A survey boat's deck stands partly on jointed front legs, which take up the offset between hull and deck. This piece is such a leg's lowest member, 40 a year, splashed and sandy in use. It plugs into an upright socket of 22.4 mm bore, 19 mm deep, with an M5 × 25 locking screw from outboard, 8 mm below the mouth, its head seated 21 mm from the axis. From the mouth's centre, the leg's upper joint lies 107 mm aft and 125 mm up. A straight arm runs there from a joint on this piece, pressed against its outboard side by a hand knob with an M6 × 26 stud. The deck pushes down with 130 N at the upper joint, and the angle must not slip.

At worst the joint holds 130 × 0.107 = 13.9 N m, too much to trust to smooth faces. It therefore has a ring of 20 teeth. They and the disc come out of the powder printer in one piece of PA12, without a mould.

Teeth every 18 degrees allow only certain angles. With the joint 48 mm above the mouth, the arm leans 54 degrees, exactly three teeth. At a radius of 13 mm each tooth carries about 53 N. The flanks stand at 45 degrees and push apart under load, so the knob has to be kept tight.

The disc is 34 mm across and 13 mm thick, with a pocket behind for an M6 nut. A 26 mm column leads down to a 34 mm flange and a 22 × 18 mm plug. Printed threads would wear, so the locking screw gets a metal insert in a 6 mm hole.

The model, in FreeCAD:

```python
"""Support foot."""

import math
import FreeCAD as App
import Part
from FreeCAD import Vector

PLUG_D = 22
PLUG_L = 18
LOCK_Z = -8
KNUCKLE_D = 34
KNUCKLE_T = 13
ELBOW_H = 48
KNUCKLE_TEETH, KNUCKLE_TOOTH = 20, (5, 1.7)  # the arm leans by three teeth
CLEAR = {3: 3.4, 4: 4.5, 5: 5.5, 6: 6.6, 8: 9}
X, Y, Z = Vector(1, 0, 0), Vector(0, 1, 0), Vector(0, 0, 1)


def pin(d, start, way, length):
    return Part.makeCylinder(d / 2, length, start, way)


# Plug, flange and column, with the flange's upper rim rounded
rim_r = 2
slope = math.atan2(17 - 13, 12 - 9)
rim_center = Vector(17 - rim_r, 0, 9 - rim_r * math.tan(slope / 2))
rim = [rim_center + Vector(rim_r * math.cos(a), 0, rim_r * math.sin(a)) for a in (0, slope / 2, slope)]
sides = Part.makePolygon([
    rim[2],
    Vector(13, 0, 12),
    Vector(13, 0, ELBOW_H),
    Vector(0, 0, ELBOW_H),
    Vector(0, 0, -PLUG_L),
    Vector(PLUG_D / 2 - 1, 0, -PLUG_L),
    Vector(PLUG_D / 2, 0, 1 - PLUG_L),
    Vector(PLUG_D / 2, 0, 0),
    Vector(17, 0, 0),
    rim[0],
])
profile = Part.Face(Part.Wire([Part.Arc(*rim).toShape()] + sides.Edges))
body = profile.revolve(Vector(0, 0, 0), Z, 360)

# Half a clamped knuckle: its face lies at x = 0, with a ring of teeth, and its disc toward -x
elbow = Vector(0, 0, ELBOW_H)
body = body.cut(pin(KNUCKLE_D + 2, elbow, X, 20))
body = body.fuse(pin(KNUCKLE_D, elbow, -X, KNUCKLE_T)).removeSplitter()
body = body.cut(pin(CLEAR[6], elbow, -X, 20))

length, across = KNUCKLE_TOOTH
tooth_r = (KNUCKLE_D - length) / 2 - 1.5
tooth = Part.makeBox(across, across, length, Vector(-across / 2, -across / 2, tooth_r - length / 2))
tooth.rotate(Vector(0, 0, 0), Z, 45)
tooth.translate(elbow)
teeth = [tooth.rotated(elbow, X, k * 360 / KNUCKLE_TEETH) for k in range(KNUCKLE_TEETH)]
body = body.multiFuse(teeth).removeSplitter()

# Nut pocket
nut_r = 10.3 / 2 / math.cos(math.radians(30))
corners = [
    Vector(7 - KNUCKLE_T, nut_r * math.cos(math.radians(60 * k)), ELBOW_H + nut_r * math.sin(math.radians(60 * k)))
    for k in range(6)
]
nut = Part.Face(Part.makePolygon(corners + corners[:1])).extrude(X * -20)
body = body.cut(nut)

# Insert seat
body = body.cut(pin(5 + 1, Vector(PLUG_D / 2, 0, LOCK_Z), -X, PLUG_D - 5))

result = body.removeSplitter()
Part.show(result)
```
